This is the moving link of an electric linear actuator that works beside a child's leg: it joins a ball nut to a pivoting eye and slides through a plastic wiping guide of 22.4 mm bore. From the eye's pin, the eye's shoulder is at 16 mm and its M18×1 thread reaches 30 mm, while the nut's side seats at 115 mm with an M18×1 nose 8 mm long; drawn in, the 12 mm screw comes to within 36 mm of the pin and needs free space. It carries up to 2.6 kN either way when the brake holds, stays exposed and is wiped with cleaning agents, and 240 are made yearly.

Since the screw has to disappear into it, the rod is a tube. It is 99 mm long, from the eye's shoulder to the nut's seat, and 22.2 mm outside, which leaves 0.15 mm in the guide.

I choose polished stainless 304: it resists the cleaning agents without a coating, which the wiper would scrape off, and the surface is ready to slide as bought.

The bore is 16.7 mm, just under the 16.9 mm core of an M18×1 thread, so both ends are first opened to 17 mm over the thread's depth and then threaded. It clears the 12 mm screw by 2.3 mm all round. Each thread is 16 mm deep and ends in a 2.5 mm relief of 18.3 mm diameter. That is the weakest section: 125 mm², so 2.6 kN cause 21 MPa. Small lead-in chamfers start the threads.

The model, in FreeCAD:

```python
"""Rod."""

import FreeCAD as App
import Part
from FreeCAD import Vector

INCH = 25.4
ROD_D, ROD_BORE = 0.875 * INCH, 16.7
ROD_M = 18
RELIEF = 2.5
OVERCUT = 0.3
NUT_BACK = 137
NUT_BODY = (20, 20)
SLIDER_LIP = 2
EYE_NECK = 16


def round_bar(d, z0, z1):
    """A cylinder about z: diameter, from, to."""
    return Part.makeCylinder(d / 2, abs(z1 - z0), Vector(0, 0, min(z0, z1)))


def bores(shape, *steps):
    for d, z0, z1 in steps:
        shape = shape.cut(round_bar(d, z0, z1))
    return shape


def rims(shape, *circles):
    """The round edges about z at (diameter, z)."""
    found = [e for e in shape.Edges if isinstance(e.Curve, Part.Circle)]
    return [e for e in found for d, z in circles if abs(e.Curve.Radius - d / 2) < 1e-3 and (e.Curve.Center - Vector(0, 0, z)).Length < 1e-3]


def threaded_mouth(shape, m, at, depth):
    """A fine inside thread with its relief and lead-in; depth runs along z, either way."""
    relief = RELIEF if depth > 0 else -RELIEF
    shape = bores(shape, (m, at, at + depth), (m + OVERCUT, at + depth, at + depth + relief))
    return shape.makeChamfer(0.2, rims(shape, (m, at)))


NUT_SHOULDER = NUT_BODY[1] - NUT_BACK
ROD_FROM, ROD_THREAD = NUT_SHOULDER + SLIDER_LIP, 16


def make_rod():
    rod = round_bar(ROD_D, ROD_FROM, -EYE_NECK)
    rod = bores(rod, (ROD_BORE, ROD_FROM, -EYE_NECK))
    rod = threaded_mouth(rod, ROD_M, ROD_FROM, ROD_THREAD)
    rod = threaded_mouth(rod, ROD_M, -EYE_NECK, -ROD_THREAD)
    return rod


result = make_rod()
Part.show(result)
```
